This is the main beam across the steered front bogie of a self-driving wrapper. It carries the side guards, bumper switches and the arm that feels for the load.

The datum is the kingpin's axis at floor level. The beam's middle is to be 145 ahead and 93 up. It crosses two 6.35 mm side plates whose inner faces are 20 from the centre line. The guards' inner faces are 330 out on each side. Switch housings sit on top, with M5 screws 95 and 225 out on both sides. The bumper's rest screws touch the front face 261 out. The front wheels reach 100 ahead.

When the bogie swings against its buffer, the feeler arm brings in 4 kN forwards, 360 out and 85 above the beam's middle. The beam sits low, near dust and knocks. Quantity: 300 a year.

The buffer's blow decides the section. At the side plate it bends the beam with 4,000 × (360 − 26) = 1.34 MNmm. A solid bar 30 mm deep and 50 mm high has 50 × 30² / 6 = 7,500 mm³, so it sees 178 MPa. The twist adds about 32 MPa of shear. S235 still holds, though without much in hand.

Solid flat bar needs only a saw and a drill. It also takes threads directly, and every face is a flat seat for welding guards and brackets.

The bar is 660 mm long and fits between the guards. It runs in one piece through both side plates, so no weld at the centre carries the full bending. Its rear face stays 30 mm ahead of the wheels. Four M5 holes, threaded 8 mm deep, take the switch housings.

The part in CadQuery (millimetres):

```python
"""Cross arm. The origin is the beam's middle, 145 ahead of the kingpin's axis and 93 above the floor; x runs along the beam, y ahead and z up."""

import cadquery as cq

T3 = 3.04
PITCH = {3: 0.5, 4: 0.7, 5: 0.8, 6: 1, 8: 1.25, 10: 1.5, 12: 1.75, 20: 2.5}
SIDES = (1, -1)


def tapped(body, d, depth, *places):
    """Blind tapped holes, drilled three pitches deeper."""
    core, deep = (d - PITCH[d]) / 2, depth + 3 * PITCH[d]
    tool = (
        cq.Workplane("XZ")
        .polyline([(0, 0), (d / 2, 0), (d / 2, -depth), (core, -depth), (core, -deep), (0, -deep - 0.6 * core)])
        .close()
        .revolve(360, (0, 0), (0, 1))
    )
    for place in places:
        body = body.cut(tool.translate(place))
    return body


CROSS = (30, 50)
GUARD_X = 333
HOUSING_SCREWS = (95, 225)

arm = cq.Workplane("YZ").rect(*CROSS).extrude(GUARD_X - T3, both=True)
arm = tapped(arm, 5, 8, *((s * x, 0, CROSS[1] / 2) for s in SIDES for x in HOUSING_SCREWS))

result = arm
```
